In a robot's lift drive, one upright piece must hold a gearbox and a screw brake on a base plate that lies 32 mm below both axes. Taking the screw's axis and the gearbox's mounting face as zero, the gearbox (60 mm square, 50 mm pilot, four M5 on a 70 mm circle) sits ahead of that face, 86 mm to the right, with 1.5 mm of belt adjustment either way; the brake (103 mm across, three M5 on a 90 mm circle) must start at least 20 mm ahead, because a battery lies below and behind it, and the screw's belt pulley begins 14.5 mm behind. The brake dips 19.5 mm below the base plate's top, through a window 90 mm wide that begins 21 mm ahead. The brake reacts 8 N m, the belt pulls about 160 N, and 1,000 are needed yearly.

Brake and gearbox need faces about 20 mm apart, square to the same screw. I mill both from one piece of 6061-T6, so no bracket joint can tilt one against the other.

The plate is 12 mm thick. That leaves 2.5 mm to the screw's pulley and 3 mm of metal on each side of the M6 threads in its foot. A boss 23 mm deep carries the brake. A recess 103.1 mm across and 1.5 mm deep centres it, so its seat is 21.5 mm ahead of the gearbox's face.

The gearbox's pilot and screws sit in slots with 3 mm of travel, which tension the belt without a separate idler. The boss stops 53.5 mm from the screw; the gearbox comes no nearer than 54.5 mm. Two dowels in the foot keep the plate's place when it is refitted.

The model, in build123d:

```python
"""Motor plate. Centres the brake round the screw in a recess, and carries the gearbox in slots that tension the belt."""

import math
from build123d import *

X = Vector(1, 0, 0)
Z = Vector(0, 0, 1)
SIDES = (1, -1)  # left and right, or front and rear
PITCH = {3: 0.5, 4: 0.7, 5: 0.8, 6: 1.0, 10: 1.0, 12: 1.0}  # ISO 261; M10 and M12 are fine
CLEAR = {3: 3.4, 4: 4.5, 5: 5.5, 6: 6.6, 12: 12.5}  # ISO 273, medium; M12 is closer
DOWEL_D = 5
DOWEL_HOLE = 8
FLANGE_PILOT = 50
FLANGE_PCD = 70
LOWER_RISE = 32
MOTOR_PLATE_T = 12
MOTOR_PLATE_SCREWS_Y = (-121, -49, 49)
MOTOR_PLATE_DOWEL = (-7, 29)
BELT_ADJUST = 3
MOTOR_Y = -86
BRAKE_D = 103
BRAKE_PCD = 90
BRAKE_ANGLES = (90, 210, 330)
BRAKE_SINK = 1.5
BRAKE_BOSS, BRAKE_BOSS_Y, BRAKE_BOSS_BORE = 23, -53.5, 44  # it holds the brake ahead of the battery
BRAKE_SEAT_D = BRAKE_D + 0.1


def polar(r, angles):
    return [(r * math.cos(math.radians(a)), r * math.sin(math.radians(a))) for a in angles]


FLANGE_HOLES = polar(FLANGE_PCD / 2, range(45, 360, 90))
BRAKE_HOLES = polar(BRAKE_PCD / 2, BRAKE_ANGLES)
CUT = Mode.SUBTRACT
STANDING = (Align.CENTER, Align.CENTER, Align.MIN)


def at(point, z=Z, x=None):
    """The place at a point whose Z and X axes point those ways."""
    return Location(Plane(origin=point, z_dir=z, x_dir=x))


def block(x0, x1, y0, y1, z0, z1, mode=Mode.ADD):
    with Locations(((x0 + x1) / 2, (y0 + y1) / 2, (z0 + z1) / 2)):
        Box(abs(x1 - x0), abs(y1 - y0), abs(z1 - z0), mode=mode)


def rods(points, way, d, length, mode=Mode.ADD):
    with Locations(*[at(p, way) for p in points]):
        Cylinder(d / 2, length, align=STANDING, mode=mode)


def cones(points, way, d0, d1, length, mode=Mode.ADD):
    with Locations(*[at(p, way) for p in points]):
        Cone(d0 / 2, d1 / 2, length, align=STANDING, mode=mode)


def holes(points, way, d, depth):
    rods(points, way, d, depth, CUT)


def drill_points(points, way, d, depth):
    """What the drill leaves under a blind reamed hole."""
    cones([Vector(p) + way * depth for p in points], way, d - 0.2, 0, 0.3 * (d - 0.2), CUT)


def tapped(points, way, d, depth):
    """Blind threads; the core hole runs three pitches further."""
    holes(points, way, d, depth)
    holes(points, way, d - PITCH[d], depth + 3 * PITCH[d])


def outline(points, radius=0):
    """A polygon; a third number on a point is its own corner radius."""
    with BuildSketch() as sketch:
        with BuildLine():
            Polyline([p[:2] for p in points], close=True)
        make_face()
        for p in points:
            if r := p[2] if len(p) > 2 else radius:
                fillet(sketch.vertices().sort_by_distance((*p[:2], 0))[0], r)
    face = sketch.face()
    return face if face.normal_at().Z > 0 else -face


def prism(shape, z0, z1, plane=Plane.XY, mode=Mode.ADD):
    extrude(plane.offset(z0) * shape, amount=z1 - z0, dir=plane.z_dir, mode=mode)


def dowel_holes(x, y):
    for feature in (holes, drill_points):
        feature([(x, s * y, -LOWER_RISE) for s in SIDES], Z, DOWEL_D, DOWEL_HOLE)


y0, y1 = MOTOR_PLATE_SCREWS_Y[0] - 6, MOTOR_PLATE_SCREWS_Y[-1] + 7
with BuildPart() as plate:
    prism(outline([(y0, -LOWER_RISE), (y1, -LOWER_RISE), (y1, y1, 45), (-32, y1, 30), (-54, 34, 20), (y0, 34, 8)]), -MOTOR_PLATE_T, BRAKE_BOSS, Plane.YZ)
    block(0, BRAKE_BOSS, y0, BRAKE_BOSS_Y, -LOWER_RISE, y1, CUT)
    holes([(BRAKE_BOSS, 0, 0)], -X, BRAKE_BOSS_BORE, BRAKE_BOSS + MOTOR_PLATE_T)
    holes([(BRAKE_BOSS, 0, 0)], -X, BRAKE_SEAT_D, BRAKE_SINK)
    tapped([(BRAKE_BOSS - BRAKE_SINK, u, v) for u, v in BRAKE_HOLES], -X, 5, 13)
    with BuildSketch(Plane.YZ):
        with Locations((MOTOR_Y, 0)):
            SlotCenterToCenter(BELT_ADJUST, FLANGE_PILOT + 0.2)
            with Locations(*FLANGE_HOLES):
                SlotCenterToCenter(BELT_ADJUST, CLEAR[5])
    extrude(amount=-MOTOR_PLATE_T, mode=CUT)
    tapped([(-MOTOR_PLATE_T / 2, y, -LOWER_RISE) for y in MOTOR_PLATE_SCREWS_Y], Z, 6, 14)
    dowel_holes(*MOTOR_PLATE_DOWEL)

result = plate.part
```
